- Two air hoses, 82 mm thick, cross a sprayer's mast near its top. They need something to lie on, and the mast's two uprights need a tie there.
- Datum: the uprights' rear faces, and the ground. The uprights are 40 mm square tubes with 390 mm between them.
- Level side tubes run forward from the uprights, in line with them. Their tops are 1,880 mm high, and flat gussets will lie across them and this part.
- Behind the uprights, at a height of 1,835 mm, hose clamps reach up to 8 mm ahead of the datum face.
- The hoses weigh about 2 kg each and jolt at 3 g.
- Spray and rain, all year. Ten a year.

A flat plate would carry the hoses but bend easily when the uprights sway, so I fold it: a shelf with a 62 mm flange down its rear. It is 4 mm S235, laser cut, with one bend, and galvanised with the mast.

It is 390 mm long, to be welded between the uprights. The shelf's top is 1,880 mm high, level with the side tubes, so the gussets lie flat on both. It reaches 115 mm ahead of the uprights' rear faces, 75 mm beyond their front faces, which gives the hoses a broad bed and the gussets a place to weld.

The flange stands 10 mm ahead of the uprights' rear faces. Flush with them, it would foul the hose clamps; here they have 2 mm. The bend's outside radius is 10 mm, so no cut edge faces the hoses behind it. The shelf's front edge is another matter: the two hoses run down over it, and left square, as cut, it would chafe them as they jolt. So its upper corner is rounded to 2 mm along the whole length, ground before the part is welded in and galvanised. The hoses also cross the sloping front edges of the gussets that lie on the shelf, so I ask the gussets' designer to round the upper corners of those edges to 2 mm too.

CAD program (OpenSCAD, mm):

```openscad
// Hose rest. The origin is on the ground, midway between the uprights and 1,910 mm ahead of their rear faces; y points forwards.

$fn = 96;

TUBE = 40;
UPRIGHT_X = 215;
UPRIGHT_Y = -1890;
TIE_Z = [1860, 2040];
SHELF_T = 4;
REST_Z = TIE_Z[0] + TUBE / 2;
REST_BACK = 10;
REST_DEEP = 115;
REST_DROP = 62;
REST_EDGE = 2;  // radius, ground before welding
CROSS_X = TUBE / 2 - UPRIGHT_X;

rear = UPRIGHT_Y - TUBE / 2;
radius = 1.5 * SHELF_T;  // inside of the fold

// Points along a quarter turn or any other arc, from angle a0 to a1.
function arc(centre, r, a0, a1, steps = $fn / 4) =
    [for (i = [0:steps])
        let (a = a0 + (a1 - a0) * i / steps)
        centre + r * [cos(a), sin(a)]];

module along_x(x0, x1) {
    translate([x0, 0, 0])
        rotate([90, 0, 90])
            linear_extrude(height = x1 - x0)
                children();
}

// The section of the folded strip, in (y, z).
module section() {
    front = rear + REST_DEEP;
    back = rear + REST_BACK;
    foot = REST_Z - REST_DROP;
    fold = [back + SHELF_T + radius, REST_Z - SHELF_T - radius];

    polygon(concat(
        // the front edge's upper corner, over which the hoses run down
        arc([front - REST_EDGE, REST_Z - REST_EDGE], REST_EDGE, 0, 90),
        arc(fold, radius + SHELF_T, 90, 180),
        [[back, foot], [back + SHELF_T, foot]],
        arc(fold, radius, 180, 90),
        [[front, REST_Z - SHELF_T]]
    ));
}

along_x(CROSS_X, -CROSS_X) section();
```
